Datum: the floor under the robot's centre; x to its right, y to the rear.
- Job: carries the right wheel's gearmotor, and half of a deck that bears the robot's upper body.
- Gearmotor: 80 mm square, its face at x = 135 looking outward, its axis at y = -63, 75 mm up. Four M5 threads on a 66 mm square; pilot 34 mm across and 3 mm high; shaft 12 mm, and 10 mm within the wheel, where it ends at x = 167.
- Wheel: 150 mm, 30 mm wide, its tyre's edges rounded to 13 mm, its inner face at x = 143.
- Drum: a closed ring round both wheels, 222 mm in inside radius at the height of the axles. It stays on when the base plate is removed.
- Base plate: top at 34 mm, solid between x = 95 and 140. It is removed downward for service, and the motor must then come out downward too.
- Deck: underside at 172 mm, with M6-threaded posts above it at x = 100, y = ±95.
- Loads: 360 N down through the two posts, when someone pushes the robot sideways at the shoulders; 15 N m of peak motor torque.
- Indoors; 20 a year.

Only 8 mm lies between the motor's face and the wheel, so the carrier is one flat web there, with everything else turned inward. I cut it from 4 mm S235 and bend it to a channel, which leaves 4 mm to the wheel.

Two feet rest on the base plate and two ears, 40 mm wide, lie under the deck. A post stands 35 mm inside the web: 180 N x 35 mm = 6.3 N m on 40 x 4² / 6 = 107 mm³, or 59 MPa against 235 at yield.

The motor's pilot sits in a 34.3 mm hole. A 13 mm slot runs from it down through the lower edge. With the wheel off, the motor is drawn inward past its pilot, and its 12 mm shaft then drops through the slot. That works on the bench, but not inside the drum: the wheel must slide 24 mm to leave its shaft, and the drum stops it after about 8. For service, lay the robot down, take off the base plate, undo the two M6 screws under the ears, and draw carrier, motor and wheel out downward as one. The front screw lies only 50 mm above the gearmotor, so it takes the short arm of a hex key.

The feet take three pressed-in M6 nuts, so the base plate's screws turn from below with no spanner inside. The web also has a rounded window behind the motor. The steel is painted black.

The model, in CadQuery:

```python
"""Right motor carrier. Here x runs to the robot's left, so the part lies at negative x; y and heights are as in the brief."""

import cadquery as cq

BASE_Z = 26
BASE_T = 8
BASE_TOP = BASE_Z + BASE_T
WHEEL_D = 150
AXLE_Y = -63
MOTOR_FACE_X, MOTOR_SIDE, MOTOR_BOLTS, MOTOR_PILOT = 135, 80, 66, 34
CARRIER_T, CARRIER_ENDS, CARRIER_EAR_W, CARRIER_EDGE, CARRIER_SLOT = 4, (-133, 60), 40, 12, 13
CARRIER_FOOT_X, CARRIER_FOOT_Y, CARRIER_WINDOW = 118, (-120, -4, 46), (25, 105, 64, 70)
LOWER_DECK_Z = 172
POST_X = 100
POST_Y = 95
CLEAR = {2: 2.4, 2.2: 2.6, 2.9: 3.4, 3: 3.4, 3.5: 4, 4: 4.5, 5: 5.5, 6: 6.6, 8: 9}
CLINCH_HOLE = 8.75  # self-clinching nut M6


def bent(tip, z, up, y0, y1):
    """A bent flange from y0 to y1: its outer face lies at z, and it turns up (1) or down (-1) into the web."""
    t, face = CARRIER_T, MOTOR_FACE_X + CARRIER_T
    return (
        cq.Workplane("XZ", origin=(0, y1, 0))
        .moveTo(tip, z)
        .lineTo(face - 2 * t, z)
        .tangentArcPoint((2 * t, 2 * t * up))
        .line(0, t * up)
        .line(-t, 0)
        .line(0, -t * up)
        .tangentArcPoint((-t, -t * up))
        .lineTo(tip, z + t * up)
        .close()
        .extrude(y1 - y0)
    )


def holes(points, d, z, depth):
    """Upright holes through a plate."""
    return cq.Workplane("XY", origin=(0, 0, z)).pushPoints(points).circle(d / 2).extrude(depth)


def make_left_motor_carrier():
    """A channel that stands on the base plate, and carries a wheel's motor and two posts of the lower deck."""
    t, (front, back) = CARRIER_T, CARRIER_ENDS
    low, top, end = BASE_TOP + 3 * t, LOWER_DECK_Z - 3 * t, POST_Y + CARRIER_EDGE
    before, behind, below = AXLE_Y - MOTOR_SIDE / 2, AXLE_Y + MOTOR_SIDE / 2, (WHEEL_D - MOTOR_SIDE) / 2
    web = [(front, low), (before, low), (before, below), (behind, below), (behind, low), (back, low), (end, top), (-end, top)]

    carrier = (
        cq.Workplane("YZ", origin=(MOTOR_FACE_X, 0, 0))
        .polyline(web)
        .close()
        .extrude(t)
        .edges("|X")
        .edges("<Z")
        .fillet(3)
    )

    motor = cq.Workplane("YZ", origin=(MOTOR_FACE_X, AXLE_Y, WHEEL_D / 2))
    window = (
        cq.Workplane("YZ", origin=(MOTOR_FACE_X, *CARRIER_WINDOW[:2]))
        .rect(*CARRIER_WINDOW[2:])
        .extrude(t)
        .edges("|X")
        .fillet(15)
    )
    carrier = (
        carrier
        .cut(motor.circle(MOTOR_PILOT / 2 + 0.15).extrude(t, combine=False))
        .cut(motor.moveTo(0, -MOTOR_SIDE / 2).rect(CARRIER_SLOT, MOTOR_SIDE).extrude(t, combine=False))
        .cut(motor.rarray(MOTOR_BOLTS, MOTOR_BOLTS, 2, 2).circle(CLEAR[5] / 2).extrude(t, combine=False))
        .cut(window)
    )

    for y0, y1 in ((front, before - t), (behind + t, back)):
        carrier = carrier.union(bent(CARRIER_FOOT_X - CARRIER_EDGE, BASE_TOP, 1, y0, y1))
    for y0, y1 in ((-end, CARRIER_EAR_W - end), (end - CARRIER_EAR_W, end)):
        carrier = carrier.union(bent(POST_X - CARRIER_EDGE, LOWER_DECK_Z, -1, y0, y1))

    return (
        carrier
        .cut(holes([(CARRIER_FOOT_X, y) for y in CARRIER_FOOT_Y], CLINCH_HOLE, BASE_TOP, t))
        .cut(holes([(POST_X, POST_Y), (POST_X, -POST_Y)], CLEAR[6], LOWER_DECK_Z - t, t))
    )


result = make_left_motor_carrier().mirror("YZ")
```
